Each end of a robot's two levelling rods hangs on a pin that stands out from an aluminium lever. Four are used per robot, 1,200 a year, all alike.

Measure from the lever's outer face, where the pin goes in. The lever is 20 mm thick with a 25 mm H7 bore, and its boss is at least 58 mm across. The rod end's ball has a 20 mm bore and is 25 mm wide; its middle lies 38 mm from the datum. The ball must be held tight on the pin, since all motion belongs inside the rod end. A 28 mm washer and an M10 screw are available for that.

The worst pull is 14 kN across the pin, when a runaway arm meets its stop. Play at the pin tilts the tool. Rods must come off without taking the pin out of the lever.

The pin is a cantilever, so its root decides. At the ball's inner face, 14 kN acts 12.5 mm away: 175 N m on a 20 mm journal with a tapped core, or about 230 MPa. Bar of 42CrMo4 as sold, around 30 HRC, bears that without heat treatment, and all fits are turned in one chucking.

The body fills the lever's 25 mm bore with 0.03 mm of play and runs on to a shoulder at 25.5 mm, where the ball stops. The journal is 24.5 mm long, half a millimetre less than the ball, so the washer clamps the ball and not the pin's end. An M10 thread, 20 mm deep, takes that screw, and the rod comes off by it alone.

A bore 20 mm long can't hold the tilting load by itself in aluminium. A 56 mm flange, 8 mm thick, spreads it over the lever's face, held by three sunk M5 screws.

The part in build123d (millimetres):

```python
"""Rod pin. The flange seats on z = 0; the rod end's ball sits on the journal."""

import math
from typing import NamedTuple
from build123d import *

LEVER = 20  # thickness of the lever at the pin
ROD_GAP = 18  # from the lever's inner face to the middle of the ball
LEAD_IN = 0.5
PITCH = {3: 0.5, 4: 0.7, 5: 0.8, 6: 1, 8: 1.25, 10: 1.5, 12: 1.75, 16: 2}
CLEAR = {3: 3.4, 4: 4.5, 5: 5.5, 6: 6.6, 8: 9, 10: 11, 12: 13.5}
POINT = 0.3  # a drill's point, in diameters
RING_GROOVE = 2.65
RING_LEAD, RING_LEAD_ANGLE = 1, 30  # the cone that leads an O-ring into its bore
RING_LEAD_DEEP = RING_LEAD / math.tan(math.radians(RING_LEAD_ANGLE))
X, Y, Z = Vector(1, 0, 0), Vector(0, 1, 0), Vector(0, 0, 1)


class Holes(NamedTuple):
    """Like holes: their mouths, the way in, size and depth. kind: drill, tap, ream, sink (flat bottom), seat (bored H7, with a lead-in), seal (a seat for a pilot with an O-ring)
    or groove (in a face, for an O-ring)."""

    at: list
    way: Vector
    d: float
    depth: float
    kind: str = "drill"
    through: bool = False
    fine: float = 0
    spare: float = 1.5  # the drill goes so far beyond the reamer

    @property
    def pitch(self):
        return self.fine or PITCH[self.d]

    @property
    def drill(self):
        """Size of the drill that goes first."""
        return round(self.d - self.pitch + 0.001, 1) if self.kind == "tap" else round(self.d - 0.2, 1) if self.kind == "ream" else self.d

    @property
    def drilled(self):
        """Depth of that drill's full diameter."""
        return self.depth + (0 if self.through else 3 * self.pitch if self.kind == "tap" else self.spare if self.kind == "ream" else 0)


def around(d, count, start=0.0):
    """Points on a bolt circle."""
    return [(d / 2 * math.cos(a), d / 2 * math.sin(a)) for a in (math.radians(start + 360 * k / count) for k in range(count))]


def grid(width, height):
    """The four corners of a rectangle."""
    return [(a * width / 2, b * height / 2) for a in (-1, 1) for b in (-1, 1)]


def on_z(z, points, centre=(0, 0)):
    return [Vector(centre[0] + u, centre[1] + v, z) for u, v in points]


def facing(at, way):
    """A place whose z axis points along way, and whose x axis stays along x where it can."""
    way = Vector(way).normalized()
    return Plane(at, x_dir=Y if abs(way.X) > 0.9 else (X - way * way.X), z_dir=way).location


def turned(*outlines):
    """A body of revolution about z from outlines of (radius, z)."""
    with BuildPart() as body:
        with BuildSketch(Plane.XZ):
            for outline in outlines:
                with BuildLine():
                    Polyline(*outline, close=True)
                make_face()
        revolve(axis=Axis.Z)
    return body.part


def cut_holes(*rows):
    """Cuts the rows of holes into the part that is being built."""
    for h in rows:
        r, small = h.d / 2, h.drill / 2
        wall = {"seat": [(r + LEAD_IN, 0), (r, LEAD_IN)], "seal": [(r + RING_LEAD, 0), (r, RING_LEAD_DEEP)]}.get(h.kind, [(r, 0)])
        if h.through or h.kind in ("sink", "seat", "seal"):
            floor = [(r, h.depth), (0, h.depth)]
        else:
            floor = [(r, h.depth), (small, h.depth), (small, h.drilled), (0, h.drilled + POINT * h.drill)]
        outline = [(r + u, h.depth / 2 + v) for u, v in (grid(RING_GROOVE, h.depth)[k] for k in (0, 2, 3, 1))] if h.kind == "groove" else [(0, 0), *wall, *floor]
        tool = turned(list(dict.fromkeys(outline)))
        with Locations(*[facing(p, h.way) for p in h.at]):
            add(tool, mode=Mode.SUBTRACT)


FIT = 0.03  # play of a pilot in its seat
ROD_END_BORE = 20
ROD_END_WIDE = 25
PIN_BODY, PIN_FLANGE, PIN_HEAD = 25, 56, 8
PIN_CIRCLE = around(36, 3, 90)
PIN_SHOULDER = LEVER + ROD_GAP - ROD_END_WIDE / 2
PIN_LONG = PIN_SHOULDER + ROD_END_WIDE - 0.5  # the washer clamps the ball
PIN_SCREWS = Holes(on_z(-PIN_HEAD, PIN_CIRCLE), Z, CLEAR[5], PIN_HEAD, through=True)
PIN_SINKS = Holes(PIN_SCREWS.at, Z, 9.5, 5, "sink")
PIN_END = Holes([Vector(0, 0, PIN_LONG)], -Z, 10, 20, "tap")

flange, body, journal, c = PIN_FLANGE / 2, (PIN_BODY - FIT) / 2, (ROD_END_BORE - FIT) / 2, LEAD_IN
with BuildPart() as pin:
    add(turned([(0, -PIN_HEAD), (flange - 1, -PIN_HEAD), (flange, 1 - PIN_HEAD), (flange, 0), (body, 0), (body, PIN_SHOULDER - c), (body - c, PIN_SHOULDER),
                (journal, PIN_SHOULDER), (journal, PIN_LONG - c), (journal - c, PIN_LONG), (0, PIN_LONG)]))
    cut_holes(PIN_SCREWS, PIN_SINKS, PIN_END)

result = pin.part
```
